Every track wheel of a slope mower turns on a fixed shaft between two steel cheeks, 70 mm apart inside, with 9 mm holes for M8 bolts. The wheel has two 6204 bearings with 20 mm bores, each 14 mm wide, set 8 mm apart and centred between the cheeks. Their inner rings are 28.6 mm across, and a loose 17 mm sleeve fills the space from the outer bearing to its cheek. The worst wheel carries 2,000 N at its middle. Mud and water reach the ends, and with six wheels a machine 4,800 shafts are needed a year.

At 4,800 a year this is a bar-turning job, so I choose free-cutting steel 11SMnPb30, zinc-plated. The load allows it: each bearing puts 1,000 N on the shaft 24 mm from its cheek, which gives 24 N m. On a 20 mm section with a 6.8 mm bore that is 31 MPa.

One end has a collar, 26 mm across and 17 mm long. It sets the inner bearing's place and saves a second loose sleeve. At 26 mm it bears only on the inner ring and keeps off the seal. The seat is 19.98 mm, so the bearings slide on by hand.

The shaft is 69.5 mm long, while collar, bearings, spacer and sleeve add up to 70 mm. The bolts therefore clamp the stack and leave no end play. The bore runs through and is tapped M8 for 20 mm from both ends.

The part in CadQuery (millimetres):

```python
"""Axle. From its collar's face along z, tapped M8 at both ends"""

import cadquery as cq

BEARING_BORE = 20
BEARING_W = 14
BEARING_GAP = 8
FORK_GAP, SPACER_D, AXLE_THREAD = 70, 26, 20
SPACER_L = (FORK_GAP - BEARING_GAP) / 2 - BEARING_W
AXLE_L, AXLE_SEAT_D = FORK_GAP - 0.5, BEARING_BORE - 0.02

r, collar, core = AXLE_SEAT_D / 2, SPACER_D / 2, (8 - 1.2) / 2
axle = (
    cq.Workplane("XZ")
    .polyline([(4, 0), (collar - 0.5, 0), (collar, 0.5), (collar, SPACER_L), (r, SPACER_L), (r, AXLE_L - 1), (r - 1, AXLE_L), (4, AXLE_L),
               (4, AXLE_L - AXLE_THREAD), (core, AXLE_L - AXLE_THREAD), (core, AXLE_THREAD), (4, AXLE_THREAD)])
    .close()
    .revolve(360, (0, 0, 0), (0, 1, 0))
)

result = axle
```
